Base of a belt-driven slide that carries a work table. Datum: middle of the underside; x toward the idler, z up.

- Tabletop: 4 mm dowels at x -170 and 210, y 0, spaced ±0.1; M5 threads at x -170, 20, 210, y ±11.
- Two rails, 15 wide, 400 long: middle x 3, y ±36, underside z 22; M3 every 40.
- Motor below, x -225: 38.1 pilot, M4 on a 47.14 square.
- Idler fork, 38.4 wide, slides on z 6 about x 243; M4 locks at x 272.5, y ±11.
- End plates at x ±283: M5 at y ±25, ±54, z 11.
- Buffer blocks on z 23, y 49: M4 at x -218.5, -226.5, 224.5, 232.5; 670 N.
- Sensor: M3 at x -215 ±9.5, y 36; lead at (-240, 42).
- Belt screws, keyed from below: x -147 ±4, y -15.6.
- Saddle passes at z 44 over the sides.
- 400 a year.

Nearly everything here runs the full length, so an extruded 6063 section does most of the work and the mill only finishes seats and holes.

The section is 120 mm wide. A 39 mm trough guides the fork with 0.6 mm of play, and its 6 mm floor takes the mounting screws' countersinks. Side walls rise to 43 mm, 1 mm under the saddle. Two closed chambers save metal beneath the rails but leave 8.5 mm under each seat for the 5.5 mm deep M3 threads.

Extruded faces are not true enough for guide rails. Each ledge is extruded at 23 mm and milled to 22; the step left on the trough's side is the shoulder that aligns the rail.

The dowels stand 380 mm apart and scatter by 0.1 mm, so two round holes could bind. The one at x -170 gets a round hole. The other gets a slot pointing at it, which takes up ±0.5 mm.

The part in CadQuery (millimetres):

```python
"""Y base."""

import math
import cadquery as cq

BOTH = (-1, 1)
PITCH = {3: 0.5, 4: 0.7, 5: 0.8, 6: 1, 8: 1.25, 12: 1.75}
CLEARANCE = {3: 3.4, 4: 4.5, 5: 5.5, 6: 6.6, 8: 9}
SUNK_HEAD = 2.24  # ISO 10642: head over thread diameter
DOWEL_PLAY = 0.05  # holes and slots that slip over an ISO 2338 m6 dowel are cut so much over size, before anodising
DOWEL_SLOT, DOWEL_LEAD_IN = 1, 0.4  # a slot's straight flanks, and the chamfer at each mouth
RAIL_W = 15
RAIL_PITCH = 40
SADDLE_L = 90
FLOOR_T, TROUGH_W = 6, 39
TEETH = 24
BELT_PITCH = 3
BELT_R = TEETH * BELT_PITCH / math.tau
BELT_BACK = 0.8
MOTOR_PILOT = 38.1
MOTOR_HOLES = [(sx * 23.57, sy * 23.57) for sx in BOTH for sy in BOTH]
PILOT_PLAY, LEAD_IN = 0.1, 0.5
IDLER_INSET = 40
FORK_LOCKS = [(29.5, s * 11) for s in BOTH]  # on both sides of the tension screw
HANGER_T = 6.7
HANGER_Y = -BELT_R - BELT_BACK - HANGER_T / 2
HANGER_SCREWS = [(s * 4, HANGER_Y) for s in BOTH]
BUMPER_L = 15
END_STOP_ASIDE = 13
END_STOP_SCREWS = [(11.5, 0), (19.5, 0)]
SENSOR_AHEAD = 23
SENSOR_EAR = 9.5

# The cross-section of the module
WIDTH = 120
WALL = 43  # top of the side walls
SEAT = 22  # the rails' seats
LEDGE = SEAT + 1
RAILS = (-36, 36)
CHAMBER = (30, 49)
END_SCREWS = [(-54, 11), (-25, 11), (25, 11), (54, 11)]

# Along the module
LENGTH = 566
MOTOR, HOME, STROKE = -225, -147, 300
MOUNTS = [(x, s * 11) for x in (-170, 20, 210) for s in BOTH]
IDLER = LENGTH / 2 - IDLER_INSET
RAIL_LENGTH = STROKE + SADDLE_L + 10
RAIL_MIDDLE = HOME + STROKE / 2
SENSOR = (HOME - SADDLE_L / 2 - SENSOR_AHEAD, RAILS[-1])
LEAD_HOLE = (SENSOR[0] - 25, SENSOR[1] + 6)
END_STOP_REACH = (STROKE + SADDLE_L) / 2 + BUMPER_L

# Drilling planes, each facing out of the material
UNDERSIDE = cq.Workplane(cq.Plane((0, 0, 0), (1, 0, 0), (0, 0, -1)))  # its y runs towards -Y
FLOOR = cq.Workplane("XY", origin=(0, 0, FLOOR_T))
SEATS = cq.Workplane("XY", origin=(0, 0, SEAT))
LEDGES = cq.Workplane("XY", origin=(0, 0, LEDGE))
RIGHT_END = cq.Workplane("YZ", origin=(LENGTH / 2, 0, 0))
LEFT_END = cq.Workplane(cq.Plane((-LENGTH / 2, 0, 0), (0, -1, 0), (-1, 0, 0)))


def about(centre, points):
    return [(centre[0] + x, centre[1] + y) for x, y in points]


def tapped(body, plane, points, m, depth):
    pitch = PITCH[m]
    return (
        body.copyWorkplane(plane)
        .pushPoints(points).hole(m, depth)
        .pushPoints(points).hole(m - pitch, depth + 2 * pitch)  # the tap drill runs on under the thread
    )


def rail_holes(length):
    count = int((length - 12) // RAIL_PITCH) + 1
    return [(k - (count - 1) / 2) * RAIL_PITCH for k in range(count)]


# Extruded section
half = WIDTH / 2
side = [
    (half, 0), (half, LEDGE - 0.8), (half - 0.5, LEDGE), (half, LEDGE + 0.8),
    (half, WALL), (half - 3, WALL), (half - 3, LEDGE),
    (TROUGH_W / 2, LEDGE), (TROUGH_W / 2, FLOOR_T),
]
base = (
    cq.Workplane("YZ")
    .polyline(side + [(-y, z) for y, z in side[::-1]]).close()
    .extrude(LENGTH / 2, both=True)
    .edges("|X").edges("<Z or >Z").fillet(1)
)

chamber_y, chamber_w = sum(CHAMBER) / 2, CHAMBER[1] - CHAMBER[0]
chamber_top = SEAT - 8.5
chambers = (
    cq.Workplane("YZ")
    .pushPoints([(s * chamber_y, (5 + chamber_top) / 2) for s in BOTH])
    .rect(chamber_w, chamber_top - 5)
    .extrude(LENGTH / 2, both=True)
    .edges("|X").fillet(1.5)
)
base = base.cut(chambers)

# A milled seat; its rail lies against the shoulder on the trough's side.
seats = (
    cq.Workplane("XY", origin=(0, 0, SEAT))
    .pushPoints([(0, y + math.copysign(0.25, y)) for y in RAILS])
    .box(LENGTH, RAIL_W + 0.5, 1, centered=(True, True, False))
)
base = base.cut(seats)

# Rails, sensor and end stops
base = tapped(base, SEATS, [(RAIL_MIDDLE + x, y) for y in RAILS for x in rail_holes(RAIL_LENGTH)], 3, 5.5)
base = tapped(base, SEATS, about(SENSOR, [(e * SENSOR_EAR, 0) for e in BOTH]), 3, 5.5)
end_stop_holes = [
    (RAIL_MIDDLE + e * (END_STOP_REACH + x), RAILS[-1] + END_STOP_ASIDE + y)
    for e in BOTH for x, y in END_STOP_SCREWS
]
base = tapped(base, LEDGES, end_stop_holes, 4, 7.1)

# Motor and its lead
pilot = MOTOR_PILOT + PILOT_PLAY
base = (
    base.copyWorkplane(UNDERSIDE)
    .pushPoints([(MOTOR, 0)]).cskHole(pilot, pilot + 2 * LEAD_IN, 90)
    .pushPoints([(LEAD_HOLE[0], -LEAD_HOLE[1])]).cskHole(6, 7.5, 90)
)
base = tapped(base, UNDERSIDE, about((MOTOR, 0), MOTOR_HOLES), 4, 8.5)

# Through the trough's floor
base = (
    base.copyWorkplane(FLOOR)
    .pushPoints(about((HOME, 0), HANGER_SCREWS)).hole(6)  # at home, a key reaches the belt screws from below
    .pushPoints(about((IDLER, 0), FORK_LOCKS)).hole(4)
    .pushPoints(MOUNTS).cskHole(CLEARANCE[5], SUNK_HEAD * 5, 90)
)

# End plates
for end in (RIGHT_END, LEFT_END):
    base = tapped(base, end, END_SCREWS, 5, 12)

# The first dowel locates the piece in a reamed hole; the second clocks it in a slot that points at the first.
dowel = 4 + DOWEL_PLAY
mouth = dowel + 2 * DOWEL_LEAD_IN
first, second = (MOUNTS[0][0], 0), (MOUNTS[-1][0], 0)
base = base.copyWorkplane(UNDERSIDE).pushPoints([first]).cskHole(dowel, mouth, 90)
slot = cq.Workplane("XY", origin=(*second, 0)).slot2D(DOWEL_SLOT + dowel, dowel).extrude(FLOOR_T)
slot_mouth = (
    cq.Workplane("XY", origin=(*second, 0))
    .slot2D(DOWEL_SLOT + mouth, mouth)
    .extrude(DOWEL_LEAD_IN, taper=45)
)
base = base.cut(slot).cut(slot_mouth)

result = base
```
